- Pivot for the linkage of a gear puller: six per tool, 180,000 a year.
- Datum: the outer face of the first link. The stack is a link from 0 to 2.5 mm, a yoke lug or jaw from 2.5 to 11.5 mm, and a second link from 11.5 to 14 mm. All holes are 7 mm.
- An ISO 4032 M6 nut, class 10, 5.2 mm high and 10 mm across flats, closes the stack. It must be able to nip the links, so that friction holds the joint where it is set.
- The middle piece pulls sideways with up to 12.5 kN, and the two links share the reaction.
- The joint swings by hand between jobs, and is undone with an ordinary spanner when a jaw is reversed.
- Damp workshops.

Bending governs, not shear. Taken as a loose pin, the bolt sees 6,250 × (5.75 − 2.25) = 21,900 N mm. An M6 threaded up to its head would reach about 2,000 MPa at the thread's root, and a plain 6 mm shank 1,030. A 6.7 mm shank sees 740 MPa, below the 940 or so at which class 10.9 yields, and still has 0.3 mm of play in the holes.

No stock M6 bolt has such a shank, so this one is headed from 23MnB4 wire, which suits the volume.

The shank is 13.4 mm long. It passes both shear planes but ends 0.6 mm inside the stack, so the nut bears on the link. A 4.6 mm relief, 1 mm long, separates it from the rolled thread. At 20 mm under the head, the bolt stands 0.8 mm through the nut.

The head is 10 mm across flats, like the nut, so one size of spanner fits both. Hardening, zinc plating and baking follow.

The part in FreeCAD (millimetres):

```python
"""Bolt: z = 0 is the first link's outer face, under the head. The shank runs toward -z, so the brief's 14 mm is z = -14."""

from math import cos, radians, sin, tan

import FreeCAD as App
import Part
from FreeCAD import Vector

HEX_CHAMFER = 30
HOLE_D = 7
LINK_GAP = 9  # across the yoke's pads and the jaw's bosses
LINK_T = 2.5
BOLT_D = 6
BOLT_L = 20
BOLT_HEAD_H = 4
BOLT_AF = 10
PIN_D, PIN_L, PIN_R = HOLE_D - 0.3, LINK_GAP + 2 * LINK_T - 0.6, 0.2
RELIEF_D, RELIEF_L = 4.6, 1  # between shank and thread, under the thread's root


def hexagon(across_flats, height):
    """A spanner hexagon standing on z = 0, with chamfered corners."""
    flat = across_flats / 2
    corner = flat / cos(radians(30))
    points = [Vector(corner * cos(radians(a)), corner * sin(radians(a)), 0) for a in range(0, 360, 60)]
    prism = Part.Face(Part.makePolygon(points + points[:1])).extrude(Vector(0, 0, height))
    envelope = Part.makeCone(flat + height / tan(radians(HEX_CHAMFER)), flat, height)
    # the cone's seam faces a flat, so that it splits no corner
    return prism.common(envelope.rotated(Vector(0, 0, 0), Vector(0, 0, 1), 30))


chamfer = BOLT_D / 10
profile = [(0, -BOLT_L), (BOLT_D / 2 - chamfer, -BOLT_L), (BOLT_D / 2, -BOLT_L + chamfer),
           (BOLT_D / 2, -PIN_L - RELIEF_L), (RELIEF_D / 2, -PIN_L - RELIEF_L),
           (RELIEF_D / 2, -PIN_L), (PIN_D / 2, -PIN_L), (PIN_D / 2, 0), (0, 0)]
points = [Vector(x, 0, z) for x, z in profile]
shank = Part.Face(Part.makePolygon(points + points[:1])).revolve(Vector(0, 0, 0), Vector(0, 0, 1), 360)
bolt = shank.fuse(hexagon(BOLT_AF, BOLT_HEAD_H))

under_head = [e for e in bolt.Edges if isinstance(e.Curve, Part.Circle) and abs(e.Curve.Center.z) < 1e-4]
result = bolt.makeFillet(PIN_R, under_head)
Part.show(result)
```
